This rotating part takes torque from three planet gears to a customer's coupling: 110 Nm regularly and 176 Nm at peak, with 650 N across it 22 mm outside the gearbox's mounting face and 900 N inward. Measured inward from that face, two bearings of 25 mm bore sit at 0 to 12 and 14 to 26 mm; the planets, 22.8 mm across and 15.8 mm wide, turn on 10 mm pins 18 mm off the axis, between 16 mm washers 0.5 mm thick, in the space from 34 to 50 mm, inside a ring gear of 56.4 mm bore, and the next stage starts at 55.5 mm. A 15.6 mm sun gear enters from behind, steadied by a 10 x 10 mm bush ending at 33.9 mm, while the coupling needs a 20 h7 end reaching 40 mm out, a 6 x 28 mm key and an M6 end thread; 3,000 are needed a year.

At peak each pin carries 176 / (3 x 0.018) = 3,260 N, too much to hang from one end. Shaft and planet carrier are therefore one cage: a 6.5 mm disc and a 4 mm cheek, joined by three posts, hold both pin ends. It is turned from quenched and tempered 42CrMo4 bar.

Three pockets, 28 mm wide, are milled in from the rim. Their 17 mm height leaves the planets 0.2 mm of end play between washers. The 4.2 mm corners leave 19.6 mm of flat, enough for a 16 mm washer.

The pin holes are reamed in line through cheek and disc to 9.97 mm for a press fit. Each ends on a 1 mm floor with a 5 mm vent, through which the pin can be driven out.

A 30 mm shoulder backs the inner bearing, and a circlip groove in front takes the inward thrust. The 20 mm end sees about 112 MPa of shear at peak, before the keyway's effect.

The part in CadQuery (millimetres):

```python
"""Output shaft."""

import math
import cadquery as cq

LEAD = 0.5  # lead-in chamfer
EDGE = 0.3  # broken edge
SEAT = 0.01  # k5 bearing seat, over the nominal size
PITCH = {2.5: 0.45, 3: 0.5, 4: 0.7, 5: 0.8, 6: 1, 17: 1}
GEAR_BEARING = (25, 47, 12)  # 6005: bore, outside, width
OUTPUT_CLIP = (23.9, 30.5, 1.2)  # DIN 471 25: groove, free edge, thickness
CLIP_PLAY = 0.1
MODULE = 0.6
SUN_TEETH, PLANET_TEETH, PLANETS = 24, 36, 3
ORBIT = MODULE * (SUN_TEETH + PLANET_TEETH) / 2
OUTPUT_FACE = 16
END_PLAY = 0.1
OUTPUT_NEEDLES = (10, 13, 15.8)  # a full complement, which runs in the planet's own bore
PIN_D = OUTPUT_NEEDLES[0]
PIN_PRESS = 0.03
PIN_FLOOR = 1
PIN_VENT_D = 5
WASHER = (10.2, 16, 0.5)  # bore, outside, thickness
CARRIER_D, CHEEK_BORE, STAGE_GAP = 55, 19, 1
OUTPUT_DISC = 6.5
OUTPUT_CHEEK = 4
POCKET_W, POCKET_R, POCKET_FLOOR = 28, 4.2, 4.5  # a planet's pocket, whose milled height sets its end play
BUSH = (6, 10, 10)  # ISO 2795
SHAFT_D, SHAFT_OUT, COLLAR_OUT, END_THREAD, END_DEPTH = 20, 40, 4, 6, 16
OUTPUT_KEY = (6, 28, 3.5)  # DIN 6885 A: width, length, depth in the shaft
FLANGE_WEB = 2
ABUT_D = 30
X_INNER_BEARING = GEAR_BEARING[2] + FLANGE_WEB
X_ABUT = X_INNER_BEARING + GEAR_BEARING[2]
X_OUTPUT_DISC = X_ABUT + STAGE_GAP
X_OUTPUT_MESH = X_OUTPUT_DISC + OUTPUT_DISC + WASHER[2]
X_OUTPUT_CHEEK = X_OUTPUT_MESH + OUTPUT_FACE + WASHER[2]
X_KEY = -(SHAFT_OUT + COLLAR_OUT) / 2
X_BUSH = X_OUTPUT_MESH - END_PLAY - BUSH[2]


def polar(r, angle):
    return (r * math.cos(math.radians(angle)), r * math.sin(math.radians(angle)))


def circle_of(d, count, first=0):
    return [polar(d / 2, first + 360 * k / count) for k in range(count)]


PIN_HOLES = circle_of(2 * ORBIT, PLANETS)


def chamfered(outline):
    """A turned outline as plain (diameter, z) points, with its chamfers worked in."""
    points = []
    for k, (d, z, *size) in enumerate(outline):
        if not size:
            points.append((d, z))
            continue
        for other in (outline[k - 1], outline[(k + 1) % len(outline)]):
            share = size[0] / math.hypot((other[0] - d) / 2, other[1] - z)
            points.append((d + (other[0] - d) * share, z + (other[1] - z) * share))
    return points


def turned(outline):
    section = cq.Workplane("XZ").polyline([(d / 2, z) for d, z in chamfered(outline)]).close()
    return section.revolve(360, (0, 0, 0), (0, 1, 0))


def band(d0, d1, z, width):
    """A ring or a groove."""
    return turned([(d0, z), (d1, z), (d1, z + width), (d0, z + width)])


def drill_depth(size, depth):
    return depth + 3 * PITCH[size]


def tapped(size, depth):
    """A blind thread from z = 0 down, with its core hole."""
    core, deep = size - PITCH[size], drill_depth(size, depth)
    return turned([(0, 0), (size, 0), (size, -depth), (core, -depth), (core, -deep), (0, -deep - 0.18 * core)])


def planet_pockets(z, face):
    """Three pockets, milled in from a carrier's rim behind its disc, which ends at z."""
    height = face + 2 * WASHER[2]
    pocket = (
        cq.Workplane("YZ", origin=(POCKET_FLOOR, 0, z + height / 2))
        .rect(POCKET_W, height)
        .extrude(CARRIER_D / 2)
        .edges("|X")
        .fillet(POCKET_R)
    )
    pockets = pocket
    for k in range(1, PLANETS):
        pockets = pockets.union(pocket.rotate((0, 0, 0), (0, 0, 1), 360 * k / PLANETS))
    return pockets


PIN_HOLE_D, PIN_DRILL_D = PIN_D - PIN_PRESS, PIN_D - 0.2


def pin_hole(length):
    """From z = 0 down: reamed in line through cheek and disc, with a floor and a vent."""
    return turned([
        (0, 0), (PIN_HOLE_D + 2 * EDGE, 0), (PIN_HOLE_D, -EDGE), (PIN_HOLE_D, LEAD - length), (PIN_DRILL_D, LEAD - length), (PIN_DRILL_D, -length),
        (PIN_VENT_D, -length), (PIN_VENT_D, -length - PIN_FLOOR), (0, -length - PIN_FLOOR)])


DISC_BACK, OUTPUT_END = X_OUTPUT_DISC + OUTPUT_DISC, X_OUTPUT_CHEEK + OUTPUT_CHEEK
OUTPUT_PIN_L = OUTPUT_END - X_OUTPUT_DISC - PIN_FLOOR
OUTPUT_SHAFT = [
    (0, -SHAFT_OUT), (SHAFT_D - 0.01, -SHAFT_OUT, 1), (SHAFT_D - 0.01, -COLLAR_OUT), (GEAR_BEARING[0] + SEAT, -COLLAR_OUT, LEAD), (GEAR_BEARING[0] + SEAT, X_ABUT),
    (ABUT_D, X_ABUT), (ABUT_D, X_OUTPUT_DISC), (CARRIER_D, X_OUTPUT_DISC, LEAD), (CARRIER_D, OUTPUT_END, LEAD),
    (CHEEK_BORE, OUTPUT_END, LEAD), (CHEEK_BORE, DISC_BACK), (BUSH[1], DISC_BACK, EDGE), (BUSH[1], X_BUSH), (BUSH[1] - 0.2, X_BUSH), (BUSH[1] - 0.2, X_BUSH - LEAD), (0, X_BUSH - LEAD)]
SHIM = (25.1, 31, 0.5)
OUTPUT_GROOVE = (OUTPUT_CLIP[0], GEAR_BEARING[0] + 1, -SHIM[2] - OUTPUT_CLIP[2], OUTPUT_CLIP[2] + CLIP_PLAY)


def keyway(key, shaft_d, z):
    """A closed keyway in the side that faces x."""
    width, length, depth = key
    return cq.Workplane("YZ", origin=(shaft_d / 2 - depth, 0, z)).slot2D(length, width, 90).extrude(width)


shaft = (
    turned(OUTPUT_SHAFT)
    .cut(band(*OUTPUT_GROOVE))
    .cut(keyway(OUTPUT_KEY, SHAFT_D, X_KEY))
    .cut(tapped(END_THREAD, END_DEPTH).rotate((0, 0, 0), (1, 0, 0), 180).translate((0, 0, -SHAFT_OUT)))
    .faces("<Z")
    .workplane(origin=(0, 0, -SHAFT_OUT))
    .cskHole(END_THREAD, 2 * 4.8, 60, depth=4)  # DIN 332 D centre
    .cut(planet_pockets(DISC_BACK, OUTPUT_FACE))
)
for x, y in PIN_HOLES:
    shaft = shaft.cut(pin_hole(OUTPUT_PIN_L).translate((x, y, OUTPUT_END)))

result = shaft
```
